The housing holds the spindle bearings of a motor-driven welding table. Heights are from the top of the 5 mm steel deck that it sits on.
- Two sealed ball bearings, 40 x 68 x 15 mm: one from 1 to 16 mm above, one from 32 to 47 mm below.
- Their inner rings are clamped against a 33 mm spacer by a nut on the spindle. That nut must not preload the balls.
- Deck: 78.3 mm hole, four M5 threads on a 91 mm circle.
- A gear turns with the spindle; its teeth begin 18 mm above the deck and reach out over the screws.
- Radial loads: about 1.8 kN on the upper bearing and 1 kN on the lower, fixed in direction while the spindle turns.
- 600 a year.

The two seats must share one axis, so the housing is a single turned piece of C45 and the seats are ground.

The load stands still while the inner rings turn. The inner rings are therefore the tight ones, and the outer rings may slide in 68.02 mm seats. Between the seats a 62 mm bore leaves a shoulder for each outer ring. The shoulders are 32.9 mm apart against the 33 mm spacer. That 0.1 mm is the float which keeps the nut's clamping force out of the balls.

The body is 78 mm across, which leaves 5 mm of wall round the bearings, and 63 mm long. It ends flush with the upper bearing, 2 mm below the gear's teeth. A flange 104 mm across and 7 mm thick rests on the deck. Four 5.5 mm holes take the screws, whose 5 mm heads end 6 mm below the gear's teeth.

The model, in OpenSCAD:

```openscad
// Bearing housing. The top of the deck is z = 30.

$fn = 192;

CLEAR_M5 = 5.5;
LEAD_IN = 0.5;
HEAD_TOP = 30;
BEARING = [40, 68, 15];  // 6008
BEARING_Z = -17;
BEARING_SPAN = 48;
BEARING_SHOULDER = 62;
BEARING_FLOAT = 0.1;  // between the lower outer ring and its shoulder, so that the locknut doesn't preload the balls
HOUSING_D = 78;
HOUSING_FLANGE = 104;
HOUSING_FLANGE_T = 7;
HOUSING_PCD = 91;
HOUSING_TOP = BEARING_Z + BEARING_SPAN + BEARING[2];
eps = 0.1;

// The section of a round piece, from [diameter, z] corners.
module half_section(points) {
    polygon([for (p = points) [p[0] / 2, p[1]]]);
}

module circle_of(pcd, count, first = 0) {
    for (k = [0 : count - 1])
        rotate([0, 0, first + 360 * k / count])
            translate([pcd / 2, 0, 0])
                children();
}

seat = BEARING[1] + 0.02;  // H7: the outer rings of the bearings 6008 slide in
low = BEARING_Z + BEARING[2] + BEARING_FLOAT;
high = BEARING_Z + BEARING_SPAN;
lip = HEAD_TOP + HOUSING_FLANGE_T;

module housing() {
    difference() {
        rotate_extrude()
            half_section([
                [seat + 1, BEARING_Z],
                [HOUSING_D - 2, BEARING_Z],
                [HOUSING_D, BEARING_Z + 1],
                [HOUSING_D, HEAD_TOP],
                [HOUSING_FLANGE - 1, HEAD_TOP],
                [HOUSING_FLANGE, HEAD_TOP + LEAD_IN],
                [HOUSING_FLANGE, lip - LEAD_IN],
                [HOUSING_FLANGE - 1, lip],
                [HOUSING_D, lip],
                [HOUSING_D, HOUSING_TOP - LEAD_IN],
                [HOUSING_D - 1, HOUSING_TOP],
                [seat + 1, HOUSING_TOP],
                [seat, HOUSING_TOP - LEAD_IN],
                [seat, high],
                [BEARING_SHOULDER, high],
                [BEARING_SHOULDER, low],
                [seat, low],
                [seat, BEARING_Z + LEAD_IN]
            ]);

        circle_of(HOUSING_PCD, 4, 45)
            translate([0, 0, HEAD_TOP - eps])
                cylinder(d = CLEAR_M5, h = HOUSING_FLANGE_T + 2 * eps);
    }
}

housing();
```
